Each side of a toy robot's head carries a round, raised ear in a contrasting colour.

- It sits flat on a 0.22 mm sheet wall.
- The wall has two slots, each 2.8 x 0.5 mm with the long side horizontal. Their centres lie 6.65 mm above and below the ear's centre.
- The face's flange ends 8.5 mm in front of that centre, and the ear must stay clear of it.
- It may stand out up to 5 mm.
- The inside of the head is open while the ear is fitted.
- Children handle it, so it needs a rounded outer edge and must not come loose or rattle.
- The colour is printed on flat sheet beforehand.
- 40,000 a year, for 20,000 toys.

A shallow round cup gives a soft edge and hides its folded tabs; only a sliver of each slot, at most 0.25 mm wide, shows past the rim. It is drawn from printed 0.22 mm DC01, 13.6 mm across and 3.4 mm high, with a 1.5 mm radius round the closed end.

The diameter follows from the slots. They lie 13.3 mm apart, so the cup's wall stands straight above them and its tabs run down without a joggle. At 6.8 mm radius the ear stays 1.7 mm clear of the face's flange.

The wall is drawn longer than needed and trimmed to leave two tabs, 2.5 mm wide. They pass through the head and fold toward each other, which clamps the rim on the wall. Two tabs in separate slots also stop the ear from turning.

The model, in CadQuery:

```python
"""Ear. Its rim lies on the head's wall at z = 0; z points out of the head, and y up."""

import cadquery as cq

TIN = 0.22
TAB_R = 0.15  # inside tabs and flaps
TIP_R = 0.8  # corners of tabs and flaps
TAB_L = 2.2
EAR_D = 13.6
EAR_H = 3.4
EAR_R = 1.5
EAR_TAB_W = 2.5

EAR_TAB_AT = EAR_D / 2 - 0.7 * TIN

cup = (
    cq.Workplane("XY")
    .circle(EAR_D / 2)
    .extrude(EAR_H)
    .faces(">Z")
    .edges()
    .fillet(EAR_R)
    .faces("<Z")
    .shell(-TIN)
)

tab = (
    cq.Workplane("YZ")
    .moveTo(EAR_TAB_AT + TIN / 2, 0)
    .lineTo(EAR_TAB_AT + TIN / 2, TAB_R - TIN)
    .tangentArcPoint((-(TAB_R + TIN), -(TAB_R + TIN)))
    .lineTo(EAR_TAB_AT - TAB_L, -2 * TIN)
    .lineTo(EAR_TAB_AT - TAB_L, -TIN)
    .lineTo(EAR_TAB_AT - TIN / 2 - TAB_R, -TIN)
    .tangentArcPoint((TAB_R, TAB_R))
    .lineTo(EAR_TAB_AT - TIN / 2, 0)
    .close()
    .extrude(EAR_TAB_W / 2, both=True)
    .edges("|Z")
    .edges("<Y")
    .fillet(TIP_R)
)

result = cup.union(tab).union(tab.mirror("XZ"))
```
